- Carries the rotor of a stepper motor, a pulley in front and an encoder hub behind.
- Datum: mounting face, z = 0, rearward positive.
- Pulley end: 6.35 mm, tolerance 0 to -0.013, without a flat, out to z = -20.6.
- Bearings: bore 6.35 mm, inner rings 10.2 mm outside. They sit from z = 1.86 to 9 and from 41 to 48.14, pressed on. The front one comes on over the pulley end.
- Rotor: two toothed packs of 8 mm bore, pressed on from the front, with a looser magnet between them, from z = 13.5 to 36.5.
- Encoder hub: bore 6.35 mm, from z = 48.14 to 61.8, slid on by hand. Its M3 set screw bears at z = 57.1 and must fix the angle.
- Loads: 50 N across at z = -15.6, 50 N along either way, 0.45 N m.
- Rotor air gap 0.1 mm. Indoor air. 20,000 a year.

Every seat must run true to the others, so the shaft is turned with stock and then ground between centres, which is why both ends keep 60 degree centre holes. Stainless 303 cuts freely and needs no plating on its bare end.

The diameters follow the order of fitting. The pulley end is 6.34 mm, so the front bearing slides up to its 6.355 mm seat. The rotor seat is 8.02 mm with a tapered lead. A 9.6 mm collar stops the rotor on one side and the rear bearing on the other, and is smaller than the inner ring, so it stays off the shield. Behind that, 6.33 mm lets the hub slide.

A flat 2.8 mm from the axis takes the set screw and fixes the hub's angle. Undercuts 0.15 deep let the rings seat square.

The belt puts 980 N mm on the 6.06 mm undercut under the front bearing: 45 MPa, well within 303. A fine groove lies 2.8 mm from the tip.

CAD program (FreeCAD, mm):

```python
"""Shaft. z = 0 lies in the mounting face."""

import math
import FreeCAD as App
import Part
from FreeCAD import Vector

SHAFT_D, SHAFT_OUT = 6.35, 20.6
SHAFT_END_D = SHAFT_D - 0.01  # within the standard's 0 to -0.013, so that the front bearing slides up to its seat
SHELL_Z = 7
SHELL_L = 36
MIDDLE_Z = SHELL_Z + SHELL_L / 2
UNDERCUT_W, UNDERCUT_DEPTH = 1, 0.15  # at the shaft's shoulders
SHEET_T = 0.5
STATOR_SHEETS = 46
STACK_L = STATOR_SHEETS * SHEET_T
STACK_END_Z = MIDDLE_Z + STACK_L / 2
ROTOR_BORE = 8
ROTOR_PRESS = 0.02
BEARING_W = 7.14
BEARING_SPAN = 32
BEARING_EDGE = 0.3
FRONT_BEARING_Z, REAR_BEARING_Z = MIDDLE_Z - BEARING_SPAN / 2 - BEARING_W, MIDDLE_Z + BEARING_SPAN / 2
REAR_SEAT_Z = REAR_BEARING_Z + BEARING_W
SHAFT_CHAMFER, CENTRE_D, CENTRE_ANGLE = 0.3, 3.2, 60
GROOVE_FROM_TIP, GROOVE_W, GROOVE_DEPTH = 2.8, 0.5, 0.15
JOURNAL_D, STUB_D, COLLAR_D, CORE_LEAD = 6.355, 6.33, 9.6, (0.15, 0.6)
SHOULDER_Z, REAR_SHOULDER_Z = FRONT_BEARING_Z + BEARING_W, REAR_BEARING_Z
JOURNAL_Z, STUB_Z, SHAFT_END_Z = 1, REAR_SEAT_Z - BEARING_EDGE, 62.2
FLAT_R, FLAT_Z = 2.8, 54.7  # for the set screw of the disc hub


def lean(height, degrees):
    return height * math.tan(math.radians(degrees))


def outline(corners):
    """A face through corners (a, b)."""
    points = [Vector(a, 0, b) for a, b in corners]
    return Part.Face(Part.makePolygon(points + points[:1]))


def turned(corners):
    return outline(corners).revolve(Vector(0, 0, 0), Vector(0, 0, 1), 360)


SHAFT_GROOVES = [(SHAFT_D / 2 - GROOVE_DEPTH, -SHAFT_OUT + GROOVE_FROM_TIP, GROOVE_W), (JOURNAL_D / 2 - UNDERCUT_DEPTH, SHOULDER_Z - UNDERCUT_W, UNDERCUT_W),
                 (ROTOR_BORE / 2 - UNDERCUT_DEPTH, STACK_END_Z - UNDERCUT_W, UNDERCUT_W), (JOURNAL_D / 2 - UNDERCUT_DEPTH, REAR_SHOULDER_Z, UNDERCUT_W)]

tip, out, journal, core, stub = -SHAFT_OUT, SHAFT_END_D / 2, JOURNAL_D / 2, (ROTOR_BORE + ROTOR_PRESS) / 2, STUB_D / 2
c, centre = SHAFT_CHAMFER, CENTRE_D / 2 / lean(1, CENTRE_ANGLE / 2)
shaft = turned([(0, tip + centre), (CENTRE_D / 2, tip), (out - c, tip), (out, tip + c), (out, JOURNAL_Z), (journal, JOURNAL_Z),  # NEMA 23 shaft
                (journal, SHOULDER_Z), (core - CORE_LEAD[0], SHOULDER_Z), (core, SHOULDER_Z + CORE_LEAD[1]), (core, STACK_END_Z), (COLLAR_D / 2, STACK_END_Z), (COLLAR_D / 2, REAR_SHOULDER_Z),
                (journal, REAR_SHOULDER_Z), (journal, STUB_Z), (stub, STUB_Z), (stub, SHAFT_END_Z - c), (stub - c, SHAFT_END_Z), (CENTRE_D / 2, SHAFT_END_Z), (0, SHAFT_END_Z - centre)])
for radius, z, width in SHAFT_GROOVES:
    shaft = shaft.cut(turned([(radius, z), (COLLAR_D, z), (COLLAR_D, z + width), (radius, z + width)]))
shaft = shaft.cut(Part.makeBox(SHAFT_D, SHAFT_D, SHAFT_END_Z - FLAT_Z, Vector(FLAT_R, -SHAFT_D / 2, FLAT_Z)))

result = shaft.removeSplitter()
Part.show(result)
```
